Owners of this H0 van take its roof off by hand to put figures inside. It must snap back on, and cover the open platforms too.

Heights are measured from the top of the end walls, lengths from the van's middle.

- The two end walls are 0.3 mm thick, with outer faces at ±42. Their tops have a 3.6 mm flat in the centre, then fall away at 33 mm radius to each side.
- Each upper corner of these walls has a catch that reaches 16.54 mm off centre, with its underside 4.3 mm down and its corner rounded at 0.15 mm radius.
- The roof must not slide lengthwise.
- It should reach the platform ends at ±51, within a 38 mm overall width.
- No tools, and no loose parts.
- Colour goes on after forming. It is used in dry rooms.
- We need 100,000 a year.

An arch of thin sheet is its own spring, so the roof can be one piece. It is 0.3 mm DC01, curled and then arched in a progressive die, then painted.

The inside follows the end walls: a 3.6 mm flat, then 33 mm radius. Each long edge curls inward through 155° at 0.6 mm inside radius. That gives a rounded edge to hold and a lip that hooks under the catches, 0.23 mm below them when bare. The lip's tip is 16.1 mm off centre and the catch reaches 16.54 mm, so the arch opens 0.44 mm to pass.

The curls' radius is set by the paint. The four painted faces between crown and lip, at about 0.02 mm each, take up 0.08 mm. At 0.5 mm inside radius the bare curl would leave only 0.06 mm under the catches and 0.01 mm at their rounded corners, so the lips couldn't slip fully home. At 0.6 mm it clears the corners by 0.09 mm when bare. After painting, 0.15 mm is left under the catches and about 0.02 mm at their corners.

Two pips, pressed 0.6 mm down from the flat, sit 0.2 mm outside the end walls and stop the roof sliding. The flat is there for them to be pressed in. The roof is 102 mm long and 34 mm wide.

The model, in CadQuery:

```python
"""Roof. An arch that springs open over the end walls' catches; two pips outside the end walls keep it from sliding.

z = 0 lies 43.85 mm below the top of the end walls, which is at CROWN_Z."""

from math import asin, cos, degrees, radians, sin
import cadquery as cq

FRAME_Y = 51
TIN = 0.3
BODY_Y = 42
ROOF_W, ROOF_R, CROWN_Z, CURL_R, CURL = 34, 33, 43.85, 0.6, 155  # the curls leave room for paint round the catches
CROWN_W = 3.6  # a flat along the ridge carries the pips
PIP, PIP_PLAY = (1.4, 3, 0.6, 0.6), 0.2  # an emboss: width, length, corner radius, height
PIP_Y = BODY_Y + PIP_PLAY + PIP[1] / 2 + PIP[3]
ARCH_CENTRE = (CROWN_W / 2, CROWN_Z - ROOF_R)
ARCH = degrees(asin(((ROOF_W - CROWN_W) / 2 - TIN - CURL_R) / (ROOF_R - CURL_R)) - TIN / ROOF_R)


def step(point, length, angle):
    """The point that lies length further on, at that angle."""
    return point[0] + length * cos(radians(angle)), point[1] + length * sin(radians(angle))


def pad(w, l, r, h):
    """One face of an emboss: a flat top w x l, with walls at 45 degrees."""
    base = cq.Sketch().rect(w + 2 * h, l + 2 * h).vertices().fillet(r + h)
    return cq.Workplane("XY").placeSketch(base).extrude(h, taper=45)


eave = step(ARCH_CENTRE, ROOF_R + TIN / 2, 90 - ARCH)
curl = step(eave, TIN, -ARCH)
curl_centre = step(curl, CURL_R + TIN / 2, -90 - ARCH)
outer, inner = ROOF_R + TIN, ROOF_R
curl_outer, curl_inner = CURL_R + TIN, CURL_R

roof = (
    cq.Workplane("XZ")
    .moveTo(0, CROWN_Z + TIN)
    .lineTo(CROWN_W / 2, CROWN_Z + TIN)
    .threePointArc(step(ARCH_CENTRE, outer, 90 - ARCH / 2), step(ARCH_CENTRE, outer, 90 - ARCH))
    .lineTo(*step(curl_centre, curl_outer, 90 - ARCH))
    .threePointArc(
        step(curl_centre, curl_outer, 90 - ARCH - CURL / 2),
        step(curl_centre, curl_outer, 90 - ARCH - CURL),
    )
    .lineTo(*step(curl_centre, curl_inner, 90 - ARCH - CURL))
    .threePointArc(
        step(curl_centre, curl_inner, 90 - ARCH - CURL / 2),
        step(curl_centre, curl_inner, 90 - ARCH),
    )
    .lineTo(*step(ARCH_CENTRE, inner, 90 - ARCH))
    .threePointArc(step(ARCH_CENTRE, inner, 90 - ARCH / 2), (CROWN_W / 2, CROWN_Z))
    .lineTo(0, CROWN_Z)
    .close()
    .extrude(FRAME_Y, both=True)
    .mirror("YZ", union=True)
)

pip = pad(*PIP).rotate((0, 0, 0), (1, 0, 0), 180)
for side in (-1, 1):
    roof = roof.union(pip.translate((0, side * PIP_Y, CROWN_Z)))
for side in (-1, 1):
    roof = roof.cut(pip.translate((0, side * PIP_Y, CROWN_Z + TIN)))

result = roof
```
